A camera ball of 28 mm radius, cut flat at 19 mm above and below its centre, needs its front piece. It holds the windows for lens and lamps against 1 bar of water from outside, and against the ball's gas fill from inside, for which the shaft seals allow up to 2 bar. 60 a year.

Distances run forward from the ball's centre:
- The ball's front face is at 17. It has an O-ring at 15.6 mm radius and M2 threads on a 37 mm circle, at 45°.
- A 28 mm boss reaches 18.7 and carries the lamp board, 1.6 thick, with a 15 mm hole. Two M2 cap heads stand on the board, 11 mm to left and right.
- Six LEDs sit at 11 mm radius: at the top and bottom, and 55° to each side of these.
- The lens is 12 mm across and ends at 21.
- Windows: one 12.7 × 1.5, six 7 × 1, sapphire, glued in with epoxy.

The lamps' light must not reach the lens inside. The front must stay within 24.

The piece is a slice of the ball, from 17 to 23.5 mm, so I turn it from aluminium bar and then mill the flats, ports and pockets. Dark anodising keeps reflections down.

- All windows sit in recesses from the front, on ledges 0.8 mm thick. Water then presses them onto their seats: 13 N on the large one at 1 bar, if the ball has lost its gas. Gas above the water's pressure pushes them outward, and only the epoxy holds them: out of the water, at 2 bar, the large one takes 25 N, or 0.4 N/mm² on the 60 mm² of its rim, where a sound epoxy joint bears some 10 N/mm².
- Behind the front wall, 1.8 mm thick, a ring-shaped room clears the LEDs. It also fits over the 28 mm boss and centres the bezel.
- A tube, 12.4 mm inside and 14.6 outside, stays standing round the lens and passes through the lamp board's hole. It keeps the lamps' light from the lens.
- Each LED has its own 6 mm port. Two pockets between the ports clear the board's screw heads.
- The back face is flat outside the boss and closes on the O-ring. Four M2 screws sit outside the seal, with their heads mostly sunk into the sphere.

CAD program (OpenSCAD, mm):

```openscad
// Bezel.

$fn = 96;
eps = 0.01;

SIDES = [-1, 1];
CLEAR_2 = 2.2;
CAP_HEAD_2 = 3.8;  // ISO 4762
BALL_R = 28;
BALL_HALF = 19;
BALL_FACE = -17;
BEZEL_FRONT = -23.5;
WINDOW = [12.7, 1.5];
APERTURE = 10.5;
WINDOW_LEDGE = 0.8;
BEZEL_PCD = 37;
BEZEL_SEAT = 1.5;
// each LED has its own window, and a tube keeps its light from the lens
PORT = [7, 1];
PORT_D = 6;
BAFFLE = [12.4, 14.6];
BEZEL_WALL = 1.8;
LAMP_X = -18.7;
LAMP_BOSS_D = 28;
LAMP_RING = 11;
LED_STEP = 55;

deep = BALL_FACE - BEZEL_FRONT;

// A place on a face, with its z pointing out of the face.
module on_fore(x, y = 0) {
    translate([x, y, 0]) rotate([0, -90, 0]) children();
}

module on_aft(x, y = 0) {
    translate([x, y, 0]) rotate([0, 90, 0]) children();
}

module bezel_holes() {
    on_fore(BALL_FACE)
        for (k = [0 : 3])
            rotate(45 + 90 * k) translate([BEZEL_PCD / 2, 0, 0]) children();
}

module port_holes() {
    on_fore(BEZEL_FRONT)
        for (middle = [0, 180], k = [-1 : 1])
            rotate(middle + k * LED_STEP) translate([LAMP_RING, 0, 0]) children();
}

// A hole down from z = 0, open at the top.
module drilled(d, depth) {
    translate([0, 0, -depth]) cylinder(d = d, h = depth + eps);
}

module blank() {
    intersection() {
        on_fore(0)
            rotate_extrude($fn = 180)
                intersection() {
                    circle(BALL_R, $fn = 360);
                    translate([0, -BALL_FACE]) square([BALL_R + 1, deep]);
                }
        translate([BEZEL_FRONT - 1, -BALL_R - 1, -BALL_HALF])
            cube([deep + 2, 2 * (BALL_R + 1), 2 * BALL_HALF]);
    }
}

module bezel() {
    difference() {
        blank();

        on_aft(BALL_FACE)
            translate([0, 0, BEZEL_WALL - deep])
                linear_extrude(deep - BEZEL_WALL + eps)
                    difference() {
                        circle(d = LAMP_BOSS_D + 0.1);
                        circle(d = BAFFLE[1]);
                    }

        // for the heads of the lamp board's screws
        for (s = SIDES)
            on_aft(LAMP_X, s * LAMP_RING)
                drilled(CAP_HEAD_2 + 0.6, LAMP_X - BEZEL_FRONT - 1);

        on_aft(BALL_FACE) drilled(BAFFLE[0], deep - WINDOW[1] - WINDOW_LEDGE);
        on_fore(BEZEL_FRONT) {
            drilled(APERTURE, deep + eps);
            drilled(WINDOW[0] + 0.1, WINDOW[1]);
        }

        port_holes() {
            drilled(PORT_D, BEZEL_WALL + eps);
        }
        port_holes() {
            drilled(PORT[0] + 0.1, PORT[1]);
        }

        bezel_holes()
            translate([0, 0, BEZEL_SEAT]) drilled(CLEAR_2, BEZEL_SEAT + eps);
        bezel_holes()
            translate([0, 0, BEZEL_SEAT + 10]) drilled(CAP_HEAD_2 + 0.4, 10);
    }
}

bezel();
```
